We need one steering knuckle for the right front wheel of a small radio-controlled car. Take the kingpin axis as datum, with heights from the knuckle's underside.

- It turns on a bronze bush, 8.03 mm outside and 11.8 long, pressed in. The space between the shims is 12.0 high.
- The wheel bolt is 3.99 mm in diameter, 7 behind the axis and 6.5 up. Its M3 nut bears 6 inboard of the axis.
- The wheel bearing's inner ring, 5.6 across, ends 10 outboard. Nothing may touch the rest of the bearing.
- The track rod's M2 ball stud stands 20 behind and 5.4 inboard, with its seat 3.5 up.
- At 31° of lock the knuckle must stop against a 6 mm round spacer, 17 inboard of the axis.

The rod pushes with up to 50 N in a crash; the wheel carries 20 N. Dry floors, some grit.

Bush, wheel bolt and ball stud all need true positions from one axis, so the knuckle is milled from 6061-T6.

The body is 11.8 mm high, which leaves 0.2 mm of play between the shims. The bolt's hole passes the bush's seat with 7 − 4 − 2 = 1 mm of metal between them. The 7 mm offset fixes that wall.

A boss 5.5 mm across and 1 mm long meets the bearing's inner ring and keeps the knuckle off the outer one. The steering arm is 3.5 mm thick, level with the ball's seat, and ends in a 3 mm radius round the M2 hole. At 50 N and about 8 mm from the body, its bending stress is below 20 MPa.

The stop lug's front face lies 11.76 mm behind the kingpin axis: 17 × sin 31° plus the spacer's 3 mm radius. The body's front is rounded at 4 mm, with a small flat at its inner end. The rounding bares the front of the bush over the last 0.5 mm at top and bottom.

The model, in FreeCAD:

```python
"""Right knuckle."""

import FreeCAD as App
import Part
from FreeCAD import Vector
import math

SHEET = 1.5
BASE_Z = 20.5
DECK_Z = BASE_Z + SHEET
TYRE_D = 64
TRACK = 178
AXLE_Z = TYRE_D / 2
WEB_Z = (-4, -2)
AXLE_D = 4
ABUTMENT_D = 5.5
KINGPIN_X, TRAIL = 75, 7
BEAM_T = 3
PILLAR_D = 6
BEAM_Z = DECK_Z + BEAM_T
PILLARS = ((-17, 0), (-17, 29))  # from the kingpin: outward, rearward
SHIM_T = 0.5
STOP_LOCK, STOP_REACH = 31, 15.5  # at this angle the inner wheel's stop lug meets the front pillar
STOP_Y = PILLAR_D / 2 - PILLARS[0][0] * math.sin(math.radians(STOP_LOCK))
KNUCKLE_X, KNUCKLE_Y, KNUCKLE_H, KNUCKLE_R = (-6, 9), (-6, STOP_Y), 11.8, 4
FACET_L, FACET_DEPTH = 4, 0.3  # the flat at the inner end of the knuckle's round front
MILL_R = 3.5  # inside corners of milled outlines
KNUCKLE_Z = BEAM_Z + SHIM_T
BUSH_SEAT = 8
WHEELBASE = 270
ARM_L, ARM_T, ARM_R = 20, 3.5, 3
ARM_IN = round(KINGPIN_X * ARM_L / (WHEELBASE + TRAIL), 1)  # the arms aim at the middle of the rear axle
WHEEL_GAP = TRACK / 2 + WEB_Z[0] - KINGPIN_X - KNUCKLE_X[1]


def tangent(corner, centre, r, way):
    """Where a line from corner touches a circle; way is the side that it passes on."""
    reach = corner - centre
    turn = App.Rotation(Vector(0, 0, 1), way * math.degrees(math.acos(r / reach.Length)))
    return centre + turn.multVec(reach) * (r / reach.Length)


def knuckle_outline():
    """Body, steering arm and stop lug of the left knuckle, seen from above about the kingpin, reaching out to the wheel's bearing."""
    (inner, face), (front, rear) = KNUCKLE_X, KNUCKLE_Y
    outer, eye, lug = face + WHEEL_GAP, Vector(-ARM_IN, ARM_L, 0), Vector(-STOP_REACH, rear + ARM_R, 0)
    flank = tangent(Vector(outer, rear, 0), eye, ARM_R, 1)
    along = lug - eye
    back = Vector(along.y, -along.x, 0) * (ARM_R / along.Length)
    lug_end = lug - Vector(0, ARM_R, 0)
    mill_start, mill_end = Vector(inner - MILL_R, rear, 0), Vector(inner, rear - MILL_R, 0)
    mill_mid = Vector(inner - MILL_R, rear - MILL_R, 0) + Vector(1, 1, 0) * (MILL_R * math.sqrt(0.5))
    body = Part.makePolygon([
        mill_end,
        Vector(inner, front, 0),
        Vector(outer, front, 0),
        Vector(outer, rear, 0),
        flank,
    ])
    edges = [
        Part.LineSegment(lug_end, mill_start).toShape(),
        Part.Arc(mill_start, mill_mid, mill_end).toShape(),
        *body.Edges,
        Part.Arc(flank, eye + Vector(0, ARM_R, 0), eye + back).toShape(),
        Part.LineSegment(eye + back, lug + back).toShape(),
        Part.Arc(lug + back, lug - Vector(ARM_R, 0, 0), lug_end).toShape(),
    ]
    return Part.Face(Part.Wire(edges))


def make_left_knuckle():
    (inner, face), (front, rear) = KNUCKLE_X, KNUCKLE_Y
    width = face + WHEEL_GAP - inner
    stub, outward = Vector(face, TRAIL, AXLE_Z - KNUCKLE_Z), Vector(1, 0, 0)

    knuckle = knuckle_outline().extrude(Vector(0, 0, ARM_T))
    body = Part.makeBox(width, rear - front, KNUCKLE_H, Vector(inner, front, 0))
    knuckle = knuckle.fuse(body).removeSplitter()
    front_edges = [
        e for e in knuckle.Edges
        if abs(e.CenterOfMass.y - front) < 1e-4 and abs(e.Length - width) < 1e-4
    ]
    knuckle = knuckle.makeFillet(KNUCKLE_R, front_edges)

    facet_y = front + FACET_DEPTH
    start, end = inner - FACET_L, inner + FACET_L
    sides = Part.makePolygon([
        Vector(end, facet_y - 2 * MILL_R, 0),
        Vector(start, facet_y - 2 * MILL_R, 0),
        Vector(start, facet_y, 0),
        Vector(end, facet_y, 0),
    ])
    runout = Part.Arc(
        Vector(end, facet_y, 0),
        Vector(end + MILL_R, facet_y - MILL_R, 0),
        Vector(end, facet_y - 2 * MILL_R, 0),
    ).toShape()
    facet = Part.Face(Part.Wire(sides.Edges + [runout])).extrude(Vector(0, 0, KNUCKLE_H))
    knuckle = knuckle.cut(facet)

    # leaves the boss that the wheel's inner ring bears on
    relief = Part.makeCylinder(ARM_L, WHEEL_GAP, stub, outward)
    relief = relief.cut(Part.makeCylinder(ABUTMENT_D / 2, WHEEL_GAP, stub, outward))
    knuckle = knuckle.cut(relief)

    knuckle = knuckle.cut(Part.makeCylinder(BUSH_SEAT / 2, KNUCKLE_H))
    knuckle = knuckle.cut(Part.makeCylinder(AXLE_D / 2, width, Vector(inner, stub.y, stub.z), outward))
    knuckle = knuckle.cut(Part.makeCylinder(1, ARM_T, Vector(-ARM_IN, ARM_L, 0)))  # M2, for the ball
    return knuckle.removeSplitter()


left = make_left_knuckle()

result = left.mirror(Vector(0, 0, 0), Vector(1, 0, 0))
Part.show(result)
```
